Lifting handle for a pool cleaner, two per machine, 80,000 a year.

It stands in two upright sockets of the plastic shell, 168 mm apart. Take their floors as the datum. Each socket is 8.1 mm wide at the floor and 8.5 mm at 16 mm up, then flares towards the other socket and away from the pod. A 5.5 mm hole goes through each floor, which is 2.5 mm thick, for fixing from below.

The central pod has its side 22 mm inboard of the line through the sockets and rises to 74 mm; stay below its top, so that the cleaner can be stacked and packed. Leave room for a wet hand between pod and handle.

The owner lifts the cleaner full of water by this handle alone: 70 N upward at mid-length. It stays in sun and chlorinated water and is touched with bare hands.

The handle goes in from above and is held from below, so its ends must be upright and threaded. Bent 316 stainless tube gives both, and needs no coating against chlorine.

The tube is 7.94 mm across with a 1.9 mm wall. Its bore of 4.14 mm is close to the tapping size for M5, so the ends are tapped directly, 10 mm deep, with no insert. Taken as a simple beam over 168 mm, 70 N gives 2,940 N·mm; with a section modulus of 45.5 mm³ that is 65 MPa, well below the steel's yield of about 200 MPa.

From the sockets the legs lean inward along the bar and 17.5 mm away from the pod. This leaves about 36 mm between bar and pod for the fingers. The bar's axis is 63 mm above the datum and its top 67 mm, under the pod's 74 mm.

All four bends have a 12 mm radius, so one bending tool makes them.

CAD program (FreeCAD, mm):

```python
"""Handle. The ends turn upright inside the sockets, so that the handle goes in from above.

The sockets' floors lie at z = 75.5, not at 0; x (along the bar) and y (away from the pod) run from the cleaner's middle.
"""

import FreeCAD as App
import Part
from FreeCAD import Vector
from math import sin, tan

TUBE_D, TUBE_WALL, TUBE_BEND = 7.938, 1.9, 12
FOOT_XY, FOOT_Z, ELBOW = 84, 97, (66, 101.5, 138.5)
SOCKET_Z, HANDLE_THREAD, HANDLE_TAP = 75.5, 5, 10


def rounded_path(points, r):
    """Straights and arcs through the corner points, in order."""
    edges, start = [], points[0]
    for before, at, after in zip(points, points[1:], points[2:]):
        a, b = (before - at).normalize(), (after - at).normalize()
        half = a.getAngle(b) / 2
        run = r / tan(half)
        p, q = at + a * run, at + b * run
        middle = at + (a + b).normalize() * (r / sin(half) - r)
        edges.append(Part.LineSegment(start, p).toShape())
        edges.append(Part.Arc(p, middle, q).toShape())
        start = q
    edges.append(Part.LineSegment(start, points[-1]).toShape())
    return Part.Wire(edges)


def handle_points():
    x, y, z = ELBOW
    leg = [Vector(FOOT_XY, FOOT_XY, SOCKET_Z), Vector(FOOT_XY, FOOT_XY, FOOT_Z), Vector(x, y, z)]
    return leg + [Vector(-p.x, p.y, p.z) for p in leg[::-1]]


def rod(path, at, radius):
    profile = Part.Wire(Part.Circle(at, Vector(0, 0, 1), radius).toShape())
    return path.makePipeShell([profile], True, False)


points = handle_points()
path = rounded_path(points, TUBE_BEND)
handle = rod(path, points[0], TUBE_D / 2).cut(rod(path, points[0], TUBE_D / 2 - TUBE_WALL))
for foot in (points[0], points[-1]):
    handle = handle.cut(Part.makeCylinder(HANDLE_THREAD / 2, HANDLE_TAP, foot))

result = handle
Part.show(result)
```
